- Keeps fingers, bristles and hose out of a small belt drive at the end of a wet roller brush.
- It stands on a flat motor plate. Datum: roller axis at the plate's face; places are (toward glass, up) in mm.
- Two pulleys, 36 mm across their flanges, at (0, 0) and (−111.4, −15.7). They stand from 2 to 23 mm off the plate. Tensioning the belt shifts the plate, so the first pulley may sit up to 1.5 mm off its place along the line of centres.
- A 24 mm brush hub turns on the roller axis and passes out through the guard.
- Bristles start 33 mm off the plate.
- M4 threads in the plate at (−92, 22) and (−14, −38).
- The guard must stay well behind the bristle tips, which run at 63 mm radius.
- Removed at every belt change. 30 a year.

Thirty a year does not pay for a mould, and a hood with two lugs prints in one piece. PA12 powder gives a tough part that water does not harm.

The guard is a band round both pulleys, 28 mm in radius with a 2 mm wall. Inside, 26 mm leaves 8 mm round the pulley flanges, enough for the 1.5 mm of belt adjustment. It stands 27 mm high: 2 mm clear above the pulleys, and 6 mm short of the bristles. Toward the glass it reaches 28 mm, so the bristles stand 35 mm further out.

A 30 mm opening lets the brush hub through with 3 mm all round, of which tensioning may use 1.5 mm. Two lugs, 4 mm thick, reach the plate's threads, with 4.5 mm holes for M4 screws that are in reach from outside. The outer rim is rounded by 3 mm. The side toward the plate is open, so it lifts straight off once the brush is out.

Water that comes in round the hub runs down under the second pulley. Behind a closed wall it could only seep out along the plate, and once it stood 8 mm deep, the pulley would run in it. So the lower wall has a 6 mm drain hole at the lowest place, (−111.4, −43.7), 12 mm off the plate. The pulley's flange lies 10 mm in from the hole's mouth, out of a fingertip's reach.

The part in FreeCAD (millimetres):

```python
"""Belt guard."""

import math
import FreeCAD as App
import Part
from FreeCAD import Vector

CLEAR = {3: 3.4, 4: 4.5, 5: 5.5, 6: 6.6, 8: 9, 10: 11}  # ISO 273 medium
BELT_PITCH = 5
BRUSH_TEETH, BRUSH_BELT, BRUSH_MOTOR_ANGLE = 20, 65, 188
BRUSH_CENTRES = (BRUSH_BELT - BRUSH_TEETH) * BELT_PITCH / 2
BRUSH_MOTOR_AT = (BRUSH_CENTRES * math.cos(math.radians(BRUSH_MOTOR_ANGLE)), BRUSH_CENTRES * math.sin(math.radians(BRUSH_MOTOR_ANGLE)))
GUARD_R, GUARD_H, GUARD_WALL, GUARD_SCREWS = 28, 27, 2, [(-92, 22), (-14, -38)]


def sin(degrees):
    return math.sin(math.radians(degrees))


def cos(degrees):
    return math.cos(math.radians(degrees))


def band_round(*circles):
    """The outline of a band drawn round circles (x, y, radius), given counter-clockwise."""
    touches = []
    for (x0, y0, r0), (x1, y1, r1) in zip(circles, circles[1:] + circles[:1]):
        angle = math.degrees(math.atan2(y1 - y0, x1 - x0) - math.acos((r0 - r1) / math.dist((x0, y0), (x1, y1))))
        touches.append((angle, Vector(x0 + r0 * cos(angle), y0 + r0 * sin(angle), 0), Vector(x1 + r1 * cos(angle), y1 + r1 * sin(angle), 0)))
    edges = []
    for (x, y, r), (before, _, arrival), (angle, start, end) in zip(circles, touches[-1:] + touches, touches):
        middle = before + (angle - before) % 360 / 2
        edges.append(Part.Arc(arrival, Vector(x + r * cos(middle), y + r * sin(middle), 0), start).toShape())
        edges.append(Part.LineSegment(start, end).toShape())
    return Part.Face(Part.Wire(edges))


guard = band_round((0, 0, GUARD_R), (*BRUSH_MOTOR_AT, GUARD_R)).extrude(Vector(0, 0, GUARD_H))
guard = guard.makeFillet(3, [e for e in guard.Edges if e.BoundBox.ZMin > GUARD_H - 0.01])
ears = [
    band_round((y, z, 6), (y, z - math.copysign(12, z), 9)).extrude(Vector(0, 0, 4))
    for y, z in GUARD_SCREWS
]
guard = guard.multiFuse(ears).removeSplitter()
guard = guard.cut(
    band_round((0, 0, GUARD_R - GUARD_WALL), (*BRUSH_MOTOR_AT, GUARD_R - GUARD_WALL)).extrude(Vector(0, 0, GUARD_H - GUARD_WALL))
)
guard = guard.cut(Part.makeCylinder(30 / 2, GUARD_H))
for y, z in GUARD_SCREWS:
    guard = guard.cut(Part.makeCylinder(CLEAR[4] / 2, 4, Vector(y, z, 0)))
# drain, from the second pulley's axis down through the lowest place of the wall
guard = guard.cut(Part.makeCylinder(6 / 2, GUARD_R + 1, Vector(*BRUSH_MOTOR_AT, 12), Vector(0, -1, 0)))

result = guard.removeSplitter()
Part.show(result)
```
